One flat bar locks a tall cabinet door at four points. Heights are from the door's middle.
- Fixed hooks, 3 mm thick, stand at ±195 and ±390. Each has a 9 mm stem and arms that reach 28 mm above and below its centre, the last 11 mm being a ramp. The gap behind the arms is 3.65 mm.
- Locked, the bar lies behind the lower arms. Moved 23.3 mm down, it must let all four hooks pass.
- Guides with 8 mm shanks stand 60 mm above and below each hook, on the bar's centreline.
- The handle drives it through two 4.2 mm screws at 52 and 72.
- A screw head, 8 mm across, at height 0 must stay reachable when locked.
- Room: 980 mm high, 18 mm either side of the centreline.
- Each hook presses on it with 125 N. If it freezes in, the handle pushes with 1,160 N.
- Outdoor damp; 8,000 a year.

It is a flat bar with holes, so it is pierced and cropped from 30 mm steel strip and then zinc plated. The strip is 3 mm thick, which runs freely in the 3.65 mm gap.

Each hook gets a window 8.5 mm wide that starts 7.5 mm below its centre. The steel below that edge overlaps the lower arm by 20.5 mm, ramp included. After 23.3 mm of travel it has cleared the arm by 2.8 mm. The window runs on upwards as the slot for the upper guide, which saves a punch; the lower guide has a slot of its own.

Beside a window 21.5 mm of width is left. With 125 N midway between guides 120 mm apart, bending there is about 113 MPa, half the yield of S235. The frozen case adds little: 1,160 N over 65 mm² is 18 MPa.

Two 4.8 mm holes take the handle's screws, and a 10 mm hole at the middle bares the screw behind it.

The model, in CadQuery:

```python
"""Rod."""

from math import cos, hypot, radians, sin, sqrt
import cadquery as cq

STATIONS = (-390, -195, 0, 195, 390)  # heights from the door's middle; the middle one has no hook
LOCK_STATIONS = STATIONS[:2] + STATIONS[3:]
DOOR_CLEAR = 4.8
BASE_SCREW = 0
SLIDER_PIN = (77, 11)
ELBOW_PIN = (42, 16)
BASE_PIN = (9, 6.5)
POSTS = (52, 72)
LIFT = radians(35)
DX, DY = ELBOW_PIN[0] - SLIDER_PIN[0], ELBOW_PIN[1] - SLIDER_PIN[1]
ARM = (DX * cos(LIFT) + DY * sin(LIFT), DY * cos(LIFT) - DX * sin(LIFT))
LINK = hypot(ELBOW_PIN[0] - BASE_PIN[0], ELBOW_PIN[1] - BASE_PIN[1])
STROKE = SLIDER_PIN[0] + ARM[0] - BASE_PIN[0] - sqrt(LINK**2 - (SLIDER_PIN[1] + ARM[1] - BASE_PIN[1]) ** 2)
STRIP = 3.04
ROD_WIDTH = 30
ROD_ENDS = (-461, 484)
GUIDE_OFFSET = 60
GUIDE_SHANK = 8
HOOK_STEM = 4.5
HOOK_R = 1.5
SLOT_WIDTH, SLOT_END = GUIDE_SHANK + 0.5, GUIDE_SHANK / 2 + 1
ROD_SLOTS = [(y + start, y + guide + STROKE + SLOT_END) for y in LOCK_STATIONS
             for start, guide in ((-GUIDE_OFFSET - SLOT_END, -GUIDE_OFFSET), (-HOOK_STEM - 3, GUIDE_OFFSET))]
ROD_HOLES = [(y, DOOR_CLEAR) for y in POSTS] + [(BASE_SCREW, 10)]  # this one bares the handle's middle screw; the slots bare its other two, at -121 when locked and at 121 when the bar is down

rod = (
    cq.Workplane("XY")
    .center(0, sum(ROD_ENDS) / 2)
    .rect(ROD_WIDTH, ROD_ENDS[1] - ROD_ENDS[0])
    .extrude(-STRIP)
)
for start, end in ROD_SLOTS:
    slot = (
        cq.Workplane("XY")
        .center(0, (start + end) / 2)
        .rect(SLOT_WIDTH, end - start)
        .extrude(-STRIP)
        .edges("|Z")
        .fillet(HOOK_R)
    )
    rod = rod.cut(slot)
for y, d in ROD_HOLES:
    rod = rod.cut(cq.Workplane("XY").center(0, y).circle(d / 2).extrude(-STRIP))

result = rod
```
